- Purpose: a writable marking area on a motor's round feedback housing, so that a unit can be traced after repairs
- Surface: nickel-plated steel cylinder, 46 mm across
- Smooth band available: 13.5 mm wide, between a groove and a chamfered edge
- A zero mark and the resolver lead's exit must stay uncovered; they leave about 240° free between them
- The power lead, 8 mm thick, leaves the motor's back beside the housing and runs rearward over this arc, 50° to 65° from the zero mark; beyond it about 170° is open to view
- The whole label should be readable from one side
- Surface up to about 120 °C, with oil and paint mist about
- Quantity: 3,000 a year

Readability sets the length. The label spans 80° of the cylinder, about 32 mm along the curve. Seen square on, its ends turn away by only 40°, so text there still keeps three quarters of its width. That also leaves ample room to stay clear of the zero mark and the resolver lead's exit.

The power lead sets the place, which is -40° to 40° round the motor's axis. At 70° to 150°, nearer the zero mark, the lead passes less than 3 mm above the label and hides a strip about 8 mm wide near its middle, which can be neither read nor written on. At -40° to 40° the whole label is in view, 127° from the zero mark and 37° clear of the resolver lead's exit.

It is 11 mm wide in a 13.5 mm band, which gives a hand-applied label some margin before an edge lifts over the groove or chamfer.

Polyester film bears the heat and oil, where paper would not. At 0.1 mm it bends round a 23 mm radius with little force to spring back. It is die-cut flat from self-adhesive stock and takes its curve on the housing.

CAD program (CadQuery, mm):

```python
"""Housing label."""

import cadquery as cq

HOUSING_D = 46
FILM = 0.1
HOUSING_LABEL_W = 11
HOUSING_LABEL_ANGLES = (-40, 40)  # its place round the motor's axis, clear of the power lead; the film is drawn from 0


r = HOUSING_D / 2
film = (
    cq.Workplane("XZ")
    .moveTo(r, 0)
    .rect(FILM, HOUSING_LABEL_W, centered=False)
    .revolve(HOUSING_LABEL_ANGLES[1] - HOUSING_LABEL_ANGLES[0], (0, 0, 0), (0, 1, 0))
)

result = film
```
